- Inner half of a right-hand mecanum wheel on a 1.1 kg robot car. Datum: the axle, with z = 0 at the wheel's mid-plane and the motor towards -z.
- Ten rollers, 36° apart from 0°, have their middles on a radius of 29.5 mm and lean 45° on a right-hand helix. Each is 24 mm long, 12.8 mm thick in the middle and 10.6 mm at its ends.
- Each turns on a 2 mm steel pin. This half must grip the pin's knurl, 2.1 mm thick, which lies 13 to 18 mm from the roller's middle.
- The outer half meets it at z = 0, with three radial slots 5.2 mm wide at radius 18.3 mm and 27°, 147° and 267°. Tapping screws of 2.9 mm come through there and reach z = -9.4.
- Hub: hexagon 13 mm across flats down to z = -8, then a 10 mm nose towards the motor.
- The gearbox starts at z = -20.6, but the heads of its two mounting screws, centred 22.3 mm from the axle, stand out to z = -15.2. The rollers touch the floor at radius 35.9 mm.
- Wheel load 3 N, plus knocks. 100 a year.

Ten slanted pockets, ten pin seats and a hexagon in one piece would need a costly mould, so I print it in PLA, lying on its outer face.

A 5 mm star plate at z = -14 carries slanted bosses of 5.4 mm for the pins. It is trimmed to a radius of 34.7 mm, about 1 mm inside the tread, so only rollers touch the floor. The pockets clear a roller by 0.3 mm at its end and 0.6 mm round the barrel, and they are open to the rim so that a roller can be laid in.

The pin seats are drilled 2.0 mm right through in a jig. The knurl bites there. The pin's tip sits in a blind seat in the outer half, where no punch can reach it, so a worn roller is cut off first; its pin is then gripped in the middle and pushed out through this half.

A core and three posts run up to the mid-plane. Each post ends in a 5 mm spigot, 1.6 mm high, which centres and clocks the other half. The screws cut their thread in 2.3 mm holes down the posts. The hexagon pocket is 0.2 mm over the hub. Three curved windows lighten the plate between the posts.

The model, in CadQuery:

```python
"""Wheel back right."""

import math
import cadquery as cq

PLAY = 0.3  # between printed pieces that run on each other
PUSH = 0.2  # between printed pieces that are pushed together
LEAD_IN = 0.4
PILOT_LARGE = 2.3
WHEEL_HALF, WHEEL_PLATE = 14, 5
ROLLERS, ROLLER_CIRCLE, ROLLER_SLANT = 10, 29.5, 45
ROLLER_L = 24
ROLLER_D = 12.8
ROLLER_END_D = 10.6
ROLLER_GAP = 0.6  # round the barrel in the plates' pockets, which it clears when the floor pushes it across its play on the pin
BACK_SEAT = 2  # the knurl bites in the back
STAR_TIP, STAR_VALLEY, STAR_LEAD, STAR_ROUND = 35.2, 31.2, 23, 2
BOSS_D = 5.4
WHEEL_CORE_D, WHEEL_SLOT_R, WHEEL_SLOT_ARC = 27, 20.5, 78
POST_CIRCLE, POST_D, POST_LEAD = 18.3, 7.4, 27
SPIGOT_D, SPIGOT_H = 5, 1.6  # on the back's posts: they centre and clock the face
HUB_HEX = 13
HUB_HALF = 8
HUB_NOSE_D = 10


def polar(r, angle):
    return (r * math.cos(math.radians(angle)), r * math.sin(math.radians(angle)))


def roller_places(hand):
    return [
        cq.Location((0, 0, 0), (0, 0, 1), 360 / ROLLERS * k)
        * cq.Location((ROLLER_CIRCLE, 0, 0), (1, 0, 0), -hand * ROLLER_SLANT)
        for k in range(ROLLERS)
    ]


def post_angles(hand):
    return [hand * POST_LEAD + 120 * k for k in range(3)]


def roller_room():
    """What a roller needs to turn, and to be laid in from the rim."""
    half = ROLLER_L / 2 + PLAY
    end, middle = ROLLER_END_D / 2 + ROLLER_GAP, ROLLER_D / 2 + ROLLER_GAP
    barrel = (
        cq.Workplane("YZ")
        .moveTo(0, -half)
        .lineTo(end, -half)
        .threePointArc((middle, 0), (end, half))
        .lineTo(0, half)
        .close()
        .revolve(180, (0, 0, 0), (0, 1, 0))
    )
    way_in = (
        cq.Workplane("YZ")
        .moveTo(end, -half)
        .threePointArc((middle, 0), (end, half))
        .lineTo(-end, half)
        .threePointArc((-middle, 0), (-end, -half))
        .close()
        .extrude(ROLLER_D)
    )
    return barrel.union(way_in)


hand = 1

step, first = 360 / ROLLERS, -hand * STAR_LEAD
outer = cq.Plane.XY((0, 0, -WHEEL_HALF))
roller_end = cq.Plane.XY((0, 0, -(ROLLER_L / 2 + PLAY)))
places, room = roller_places(hand), roller_room()
posts = [polar(POST_CIRCLE, angle) for angle in post_angles(hand)]
boss = cq.Workplane(roller_end).circle(BOSS_D / 2).extrude(-ROLLER_L / 2)

star = cq.Workplane(outer).moveTo(*polar(STAR_TIP, first))
for k in range(ROLLERS):
    star = star.threePointArc(
        polar(STAR_VALLEY, first + (k + 0.5) * step),
        polar(STAR_TIP, first + (k + 1) * step),
    )
plate = star.close().extrude(WHEEL_PLATE).edges("|Z").fillet(STAR_ROUND)

for place in places:
    plate = plate.union(cq.Workplane(obj=boss.val().moved(place)))
plate = plate.intersect(cq.Workplane(outer).circle(STAR_TIP - 0.5).extrude(2 * WHEEL_HALF))
for place in places:
    plate = plate.cut(cq.Workplane(obj=room.val().moved(place)))

for angle in post_angles(hand):
    ends = [angle + 60 + i * WHEEL_SLOT_ARC / 2 for i in (-1, 0, 1)]
    inner = [polar(WHEEL_CORE_D / 2, a) for a in ends]
    rim = [polar(WHEEL_SLOT_R, a) for a in ends]
    slot = (
        cq.Workplane(outer)
        .moveTo(*inner[0])
        .threePointArc(inner[1], inner[2])
        .lineTo(*rim[2])
        .threePointArc(rim[1], rim[0])
        .close()
        .extrude(WHEEL_PLATE)
        .edges("|Z")
        .filter(lambda e: math.hypot(e.Center().x, e.Center().y) > POST_CIRCLE)
        .fillet(STAR_ROUND)
    )
    plate = plate.cut(slot)

core = cq.Workplane(outer).circle(WHEEL_CORE_D / 2).extrude(WHEEL_HALF)
for angle in post_angles(hand):
    core = core.union(
        cq.Workplane(outer)
        .center(*polar(POST_CIRCLE / 2, angle))
        .slot2D(POST_CIRCLE + POST_D, POST_D, angle)
        .extrude(WHEEL_HALF)
    )
plate = plate.union(core)

# the hub's hexagon drives both plates
plate = plate.cut(
    cq.Workplane("XY")
    .polygon(6, (HUB_HEX + PUSH) / math.cos(math.radians(30)))
    .extrude(-(HUB_HALF + PUSH))
)
plate = plate.newObject(plate.faces(">Z").val().innerWires()[0].Edges()).chamfer(LEAD_IN)

plate = plate.union(cq.Workplane("XY").pushPoints(posts).circle(SPIGOT_D / 2).extrude(SPIGOT_H))
plate = plate.faces(">Z").edges().chamfer(LEAD_IN)

plate = plate.cut(cq.Workplane(outer).circle((HUB_NOSE_D + PUSH) / 2).extrude(2 * WHEEL_HALF))
plate = plate.cut(cq.Workplane(outer).pushPoints(posts).circle(PILOT_LARGE / 2).extrude(2 * WHEEL_HALF))

seat = cq.Workplane(roller_end).circle(BACK_SEAT / 2).extrude(-ROLLER_L)
for place in places:  # through the back
    plate = plate.cut(cq.Workplane(obj=seat.val().moved(place)))

result = plate
```
